A navigation lidar on top of the truck looks out all round through a window 70 mm in diameter. Above it sits a steel guard disc, 168 mm in diameter and about 1 kg, that keeps knocks off. Four of these posts hold the disc up.

They stand on the head cover's roof, at the corners of a 100 mm square around the lidar's axis. The disc's underside is 55 mm above the roof. From below, an M4 stud comes 7 mm out of the roof at each corner. From above, an M4 countersunk screw reaches 6 mm past the disc's underside.

Every post hides part of the view, so keep that small. Allow for a hand that leans on the disc with 300 N. The place is dry and indoors; we need 1,200 a year.

The view decides the diameter. At 70.7 mm from the lidar's axis, a post of 8 mm hides about 6.5 degrees, so the four together hide 26 of the 360. A thicker post would hide more and gain nothing: even if one post took all 300 N, that is only 8 MPa in the steel around the thread.

An M4 thread in 8 mm leaves a 2 mm wall, which is enough for the stud and the screw. Both ends are tapped 9 mm deep, so the 7 mm stud and the 6 mm screw never reach the bottom and the faces close tight. As both ends are the same, the post can go in either way up.

It is made from 8 mm bright C45 bar, whose outside needs no turning. Only facing to 55 mm, two 0.3 mm chamfers, the threads and blackening remain to be done.

The model, in build123d:

```python
"""Guard post."""

import math
from build123d import *

def sin(degrees):
    return math.sin(math.radians(degrees))


def tan(degrees):
    return math.tan(math.radians(degrees))


PITCH = {3: 0.5, 4: 0.7, 5: 0.8, 6: 1, 8: 1.25, 10: 1.5, 12: 1.75, 16: 2}  # ISO 261 coarse
dome_top = 1919
guard_z = 1974
guard_post_d = 8
CUT = Mode.SUBTRACT
FLIP = Rot(180, 0, 0)


def on(z, points):
    return [Pos(x, y, z) for x, y in points]


def under(z, points):
    return [Pos(x, y, z) * FLIP for x, y in points]


def outline(corners):
    """A face through corners (x, y) or (x, y, radius)."""
    spans = []
    for before, here, after in zip([corners[-1], *corners], corners, [*corners[1:], corners[0]]):
        point = Vector(*here[:2])
        if len(here) == 2:
            spans.append([point])
            continue
        back, ahead = (Vector(*before[:2]) - point).normalized(), (Vector(*after[:2]) - point).normalized()
        half = back.get_angle(ahead) / 2
        reach = here[2] / tan(half)
        spans.append([point + back * reach, point + (back + ahead).normalized() * (here[2] / sin(half) - here[2]), point + ahead * reach])
    edges = []
    for span, following in zip(spans, [*spans[1:], spans[0]]):
        if len(span) == 3:
            edges.append(Edge.make_three_point_arc(*span))
        if (following[0] - span[-1]).length > 1e-5:
            edges.append(Edge.make_line(span[-1], following[0]))
    face = Face(Wire(edges))
    return face if face.normal_at().Z > 0 else -face


def spun(profile):
    """The solid of a profile (r, z) about z."""
    return Solid.revolve(Plane.XZ * outline(profile), 360, Axis.Z)


def bore(places, profile):
    with Locations(*places):
        add(spun(profile), mode=CUT)


def tap(places, d, depth, pitch=None):
    """A blind thread; the core hole goes three pitches deeper."""
    pitch = pitch or PITCH[d]
    core, floor = round(d - pitch + 0.001, 1) / 2, depth + 3 * pitch
    bore(places, [(0, 0), (0, -floor - 0.6 * core), (core, -floor), (core, -depth), (d / 2, -depth), (d / 2, 0)])


def make_turned(profile):
    with BuildPart() as piece:
        with BuildSketch(Plane.XZ):
            add(outline(profile))
        revolve(axis=Axis.Z)
    return piece.part


guard_post_l = guard_z - dome_top
guard_post_profile = [(0, 0), (guard_post_d / 2 - 0.3, 0), (guard_post_d / 2, 0.3), (guard_post_d / 2, guard_post_l - 0.3), (guard_post_d / 2 - 0.3, guard_post_l), (0, guard_post_l)]

with BuildPart() as post:
    add(make_turned(guard_post_profile))
    tap([*on(guard_post_l, [(0, 0)]), *under(0, [(0, 0)])], 4, 9)

result = post.part
```
